We need the member that closes the rear edge of one half of a centre wing. It keeps that edge straight between ribs up to 277 mm apart.

Datum: the line where the wing's outer surfaces would meet, measured forward. The underside is flat and covered with thin film. The upper surface rises 0.246 mm for each millimetre forward, and its skin is 1 mm thick. Skin and film both end 12 mm ahead of the datum and are bonded to this member. The ribs can be cut back as far as 35 mm from the datum to make room.

The half wing is 3,924 mm long. Air load is about 0.1 kPa at 3 g, and the edge gets knocks in handling. It sees sun, dew and −25 °C. Eight a year.

The edge is long, thin and straight, so I saw it from spruce strip: light, stiff along the grain and easy to glue. One piece runs the full 3,924 mm, with no joint to put a kink in the edge.

The section is a wedge 16 mm wide. Its flat base takes the film and its sloping top takes the skin. At the rear, the surface stands 12 × 0.246 = 2.95 mm high. Less 1 mm of skin and 0.15 mm of glue, that leaves 1.8 mm of wood. At the front the same sum over 28 mm gives 5.7 mm.

Sixteen millimetres gives both coverings a broad glue face and stops 28 mm from the datum, inside the space the ribs can give up. The section is constant, so bevelled strip only has to be cut to length.

Skin and film leave the 1.8 mm rear face and both ends bare to the dew, and the 5.7 mm front face bare to damp air inside the wing. I give these four faces two coats of exterior varnish before the strip is glued in, as the front is out of reach once the wing is closed. The sloping top and the base are masked meanwhile, so that the glue meets clean wood.

The model, in FreeCAD:

```python
"""Centre trailing edge.

The origin is at mid-length, at the foot of the rear face, 12 ahead of the datum. X runs aft, Y along the wing, Z up from the flat underside.
Front, rear and end faces are varnished before it is glued in; top and base stay clean for glue.
"""

import FreeCAD as App
import Part
from FreeCAD import Vector

BOND = 0.15                         # glue line between a frame and its skin
SKIN = 1
BREAK = 3925
SEAM = 0.5
CENTRE_LENGTH = BREAK - 2 * SEAM
SHARP_EDGE, EDGE_CUT, EDGE_STRIP = 1112, 12, 16     # the skins would meet at SHARP_EDGE: the chord is 1100
AEROFOIL = [(SHARP_EDGE, 0, 0), (770, 84, 2500), (550, 119, 2200), (350, 132, 1700), (190, 126, 700), (85, 102, 300),
            (24, 71, 110), (-6, 40, 22), (14, 13, 30), (90, 0, 550), (160, 0, 0)]       # corners: x, z, radius
EDGE_SLOPE = AEROFOIL[1][1] / (SHARP_EDGE - AEROFOIL[1][0])
EDGE_SECTION = [(0, 0), *[(-x, round((EDGE_CUT + x) * EDGE_SLOPE - SKIN - BOND, 1)) for x in (0, EDGE_STRIP)], (-EDGE_STRIP, 0)]
length = CENTRE_LENGTH

points = [Vector(x, -length / 2, z) for x, z in EDGE_SECTION]
strip = Part.Face(Part.makePolygon(points + points[:1])).extrude(Vector(0, length, 0))

result = strip
Part.show(result)
```
